A spill of 200 ml on a hot plate runs into a drip well beneath it. The heater's leads and sensors need a way down through the well's middle. This part lines that opening, and keeps liquid out of it and out of the fibre insulation below.

Heights are from the tray floor under the insulation; everything is centred on one vertical axis.
- Well: 228 mm square inside, floor of 1 mm stainless 304 with its upper face at 23 mm. Four other tubes take 804 mm² of it. The joint must be watertight. The well hangs from a deck that M4 screws hold in 5 mm holes, so it can sit 0.5 mm higher or lower.
- Insulation: from 0 to 20 mm.
- Heater's backing plate: underside at 31 mm.
- Thermal cut-out: hangs down to 19 mm inside the opening; its outer edge is 48.5 mm from the axis and moves out 0.3 mm when hot.

The well gets hot, and the tray floor should stay cool, so this part may not touch it. Solvents and isopropanol can get in. 300 a year.

Liquid has to stay in the well, so the opening gets a raised edge. A length of stainless 304 tube, 114.3 x 1.6 mm, gives edge and lining in one. It is sawn square, deburred and TIG welded all round into the well, which a 304 sheet takes readily.

It stands 6 mm above the well's floor. The well then holds (228² - 804 - 10,261) × 6 = 0.245 l, against a spill of 0.2 l. The top is at 29 mm, 2 mm below the backing plate.

The lower end is 2 mm above the tray's floor. That makes the length 23 + 6 - 2 = 27 mm. A gap of 0.5 mm would line the insulation almost to the bottom, but when the well sits 0.5 mm low on its screws, nothing would be left of it, and the tube would stand on the tray and conduct heat into it. With 2 mm, a gap of 1.5 mm is left with the well at its lowest.

The bore of 111.1 mm leaves 7 mm beside the cut-out. A tube of 101.6 mm with the same wall would leave less than 1 mm.

The model, in build123d:

```python
"""Wire tube. z = 0 is its lower end, 2 mm above the tray's floor."""

from build123d import *

THIN = 1
BASE_H = 105
FOOT_H = 20
POST_H = 17
TRAY_H = 46
WELL_H = 23
DAM_H = 6
TUBE_GAP = 2  # the well can sit 0.5 low
WIRE_TUBE = (114.3, 1.6)
BASE_Z = FOOT_H + BASE_H
SHIELD_Z = BASE_Z + POST_H
TRAY_Z = SHIELD_Z + THIN + POST_H
FLOOR_Z = TRAY_Z + THIN
RIM_Z = TRAY_Z + TRAY_H
WELL_Z = RIM_Z - WELL_H
TUBE_Z = FLOOR_Z + TUBE_GAP
LOW = (Align.CENTER, Align.CENTER, Align.MIN)


def tube(bore, d, length, align=LOW):
    with BuildPart() as ring:
        Cylinder(d / 2, length, align=align)
        Hole(bore / 2)
    return ring.part


def dam(d, wall):
    """Lines a hole through the insulation and stands above the well's floor; it ends short of the tray, to pass no heat."""
    return tube(d - 2 * wall, d, WELL_Z + THIN + DAM_H - TUBE_Z)


result = dam(*WIRE_TUBE)
```
